On the table of a bar-bending machine, the leg that has been bent round can sag below the working plane, and this peg catches it. It stands on the 2.5 mm steel table, 84 mm to the left of the bending spindle's axis and 74 mm in front of it, which is 112 mm from the axis. The working plane is 45 mm above the table, and a leg that lies level there should not touch the peg. Tools on the spindle sweep a circle of 92 mm radius right past it, down to 12 mm above the table. A stack of bars weighs up to 8 kg and may also slide against the peg with the same 80 N. There is scale and dust. 800 a year.

Nothing here needs more than a short round post. I part it from 18 mm S235 bar on the lathe and weld it to the table, so it can't work loose and needs no hole.

The height is 36 mm. That leaves 9 mm to the working plane, so a level leg passes over it and only a sagging one comes to rest. With a radius of 9 mm at 112 mm from the spindle, it stays nearly 11 mm clear of the sweeping tools.

If 80 N pushes sideways at the top, the bending stress at the foot is 80 × 36 / 573 = 5 MPa. Both ends have a 1 mm chamfer: the upper one takes off the sharp edge, and the lower one gives the weld a small groove.

The part in OpenSCAD (millimetres):

```openscad
// Rest peg.

$fn = 96;

PEG_D = 18;
PEG_H = 36;
lead = 1;

rotate_extrude()
    polygon([
        [0, 0],
        [PEG_D / 2 - lead, 0],
        [PEG_D / 2, lead],
        [PEG_D / 2, PEG_H - lead],
        [PEG_D / 2 - lead, PEG_H],
        [0, PEG_H]
    ]);
```
